Please design the pivot pin on which a tug's drive unit rocks by up to 3° each way, all day, over uneven concrete.

One end sits in the flat side of a heat-treatable steel kingpin, in a cross hole reamed to 11.97 mm. The hole is 18.9 mm deep before it breaks into the cable bore, where nothing may stick out. The other end carries a sintered bronze bush, 12 H7 in the bore, which covers the stretch from 0.1 to 12.1 mm outside the flat. A motor stands 15 mm from the flat.

The bush loads the pin with 1.1 kN, crosswise. It must turn freely with little play, and there is no regreasing. The pin must not work loose from the kingpin. Quantity: 800 a year.

One straight pin has to do two jobs, so it gets two diameters, ground in one piece. The inner 14 mm are 12.01 mm, which presses into the 11.97 mm hole with 0.04 mm of interference and needs no other fastening. The outer 14 mm are 11.96 mm, an e7 running fit that leaves the bush 0.03 to 0.07 mm of play.

With 28 mm in all, the pin ends 4 mm short of the cable bore. Outside it passes the bush by 1 mm and stays 2 mm from the motor. The step lies just inside the kingpin's flat, so the bush never touches the thicker part.

Strength is easy: 1.1 kN at the bush's middle, 7 mm from where the press fit begins, bends it with 46 MPa. Wear decides the material. The pin rocks over a small angle on a bush that is never regreased, so I take 42CrMo4, turned, hardened to 50 HRC and ground. Both ends have a 0.8 mm chamfer for pressing in.

CAD program (OpenSCAD, mm):

```openscad
// Rocker pin. It stands on its inner end, z = 0; the kingpin's flat lies at z = 14.9, and the bush's end points to +z.

$fn = 96;

DOWEL_LONG = 28;
JOURNAL_LONG = 14;
DOWEL_R = 6.005;  // 12 m6 in the kingpin
JOURNAL_R = 5.98;  // 12 e7 in the bush
CHAMFER = 0.8;

ROCKER_SHAFT = [
    [0, 0],
    [DOWEL_R - CHAMFER, 0],
    [DOWEL_R, CHAMFER],
    [DOWEL_R, DOWEL_LONG - JOURNAL_LONG],
    [JOURNAL_R, DOWEL_LONG - JOURNAL_LONG],
    [JOURNAL_R, DOWEL_LONG - CHAMFER],
    [JOURNAL_R - CHAMFER, DOWEL_LONG],
    [0, DOWEL_LONG]
];

rotate_extrude()
    polygon(ROCKER_SHAFT);
```
